Two hydraulic cylinders and their hoses lie open along the underside of each manipulator's upper arm, where they catch on rocks and ropes. Close that side off. The datum is the shoulder hinge, x along the arm, y up.

The arm is two upright plates whose outer faces are 114 mm apart. Each has M5 threads at (250, −46) and (510, −46). As the arm lifts, one cylinder's barrel dips to y = −105.6 near x = 128. When the arm folds, the forearm comes up to y = −116 at x = 630, and higher nearer the elbow. The cover carries no load beyond knocks. It must let water in and out, and come off for work on the hoses. We need two a year.

A channel that reaches up over both plates closes the underside with a single piece. I cut it from 2 mm titanium grade 2 sheet, fold it twice with a 5 mm inside radius and paint it. It is 115 mm wide inside, 75 mm high and 500 mm long, from x = 130 to 630. The ends stay open, so it floods and drains.

Two sizes need care. A 3 mm radius is 1.5 times the sheet's thickness, and grade 2 this thick is only sure to fold without cracks at 2.5 times, so the inside radius is 5 mm; nothing lies in those corners. And 114 mm inside is exactly the width over the plates, which leaves no room for paint. At 115 mm there is 0.5 mm on each side, and the screws draw the walls in.

The floor has little room. Its inside is at y = −106, which clears the barrel by less than 1 mm, and its outside at −108 leaves about 8 mm to the folded forearm. A dent at the shoulder end will therefore touch the cylinder, and the fit must be tried through the whole lift.

Two M5 screws on each side hold it. They sit high on the walls, and with the forearm unfolded the cover drops off downward once they are out.

The part in build123d (millimetres):

```python
"""Upper arm cover. A channel over both cylinders: x along the arm from the shoulder hinge, y across it, and z up from the outside of the floor, which is at y = -108 in the arm's own frame."""

from build123d import *

DOWN = (0, 0, -1)
AFT = (0, 1, 0)
RIGHT = (1, 0, 0)
ON = (Align.CENTER, Align.CENTER, Align.MIN)
CLEAR = {3: 3.4, 4: 4.5, 5: 5.5, 6: 6.6, 8: 9, 10: 11, 12: 13.5, 16: 18, 20: 22}  # ISO 273, medium
PLATE_IN = 45
PLATE = 12
PLATE_OUT = PLATE_IN + PLATE
BELLY, BELLY_T, BELLY_R, BELLY_SCREWS = (130, 630, -108, -33), 2, 5, [(250, -46), (510, -46)]  # the cover under the upper arm: from, to, floor, rim
BELLY_GAP = 0.5  # room for paint between each wall and its plate; the screws draw it shut


def facing(at, way):
    """A place whose z points that way."""
    return Location(Plane(origin=at, z_dir=way))


def drill(spots, d, depth, way=DOWN):
    if spots:
        with Locations(*[facing(spot, way) for spot in spots]):
            Cylinder(d / 2, depth, align=ON, mode=Mode.SUBTRACT)


def outline(points, radius=0):
    """A polygon; a point's third number, or else radius, rounds its corner."""
    with BuildSketch() as sketch:
        with BuildLine():
            Polyline(*[p[:2] for p in points], close=True)
        make_face()
        for p in points:
            if r := p[2] if len(p) > 2 else radius:
                fillet(sketch.vertices().sort_by_distance((*p[:2], 0))[0], r)
    return sketch.sketch


start, end, floor, rim = BELLY
t, r, high = BELLY_T, BELLY_R, rim - floor
inner = PLATE_OUT + BELLY_GAP
half = [(inner + t, 0, r + t), (inner + t, high), (inner, high), (inner, t, r)]
with BuildPart() as cover:
    extrude(Plane.YZ.offset(start) * outline([*half, *[(-p[0], *p[1:]) for p in half[::-1]]]), end - start, dir=RIGHT)
    drill([(x, -inner - t, y - floor) for x, y in BELLY_SCREWS], CLEAR[5], 2 * (inner + t), AFT)

result = cover.part
```
